A hook latches the lid of our thermal cycler, and this pin is its pivot. The hook swings by up to 5.5 degrees each time the lid is opened or shut.

Measured from the middle of the pin, the hook's two cheeks lie from 9 to 11 mm on each side. The curled steel lugs that carry the pin lie from 11.4 to 21.5 mm. All bores are 4.2 mm.

The lid's press pulls on the hook with up to 152 N vertically. The latch's raked teeth add 97 N fore and aft, which makes 180 N together, shared by the two cheeks.

The pin goes in from one side during assembly. It must not creep out, and must come out again for repair. Users wipe the area with 70% ethanol. We need 3,000 a year.

Each cheek loads the pin with 90 N. Taken to the middle of the lug, 6.45 mm away, that bends a 4 mm pin to 90 x 6.45 / 6.28 mm³ = 92 MPa, which stainless steel carries easily. The 4 mm also leaves 0.2 mm of play in the bores, so the hook swings freely.

It is sawn and turned from 303, a stainless grade that machines well and stands the ethanol.

A headless pin can go in from either side. Near each end is a groove, 3.2 mm in diameter and 0.7 mm wide, for an E-clip that pulls off again. The grooves' inner walls are 43.6 mm apart over 43 mm of lugs, so the pin floats a little and is never clamped. Both grooves lie outside the lugs, where the pin is not bent. The overall length is 48.4 mm, and 0.6 mm chamfers lead the ends into the bores.

CAD program (CadQuery, mm):

```python
"""Latch pin."""

import cadquery as cq

PIN_D = 4
CLIP_GROOVE = (3.2, 0.7)
LATCH_X = 21.5


def turned(*profile):
    """A round piece from its (radius, z) corners."""
    return cq.Workplane("XZ").polyline(profile).close().revolve(360, (0, 0), (0, 1))


def pin_profile(grip):
    """A pin with a clip groove just outside each end of the grip."""
    r, root, groove = PIN_D / 2, CLIP_GROOVE[0] / 2, grip + 0.1
    half = [
        (r, groove),
        (root, groove),
        (root, groove + CLIP_GROOVE[1]),
        (r, groove + CLIP_GROOVE[1]),
        (r, grip + 1.9),
        (r - 0.6, grip + 2.5),
        (0, grip + 2.5),
    ]
    return [(radius, -z) for radius, z in reversed(half)] + half


LATCH_GRIP = LATCH_X + 0.2

result = turned(*pin_profile(LATCH_GRIP))
```
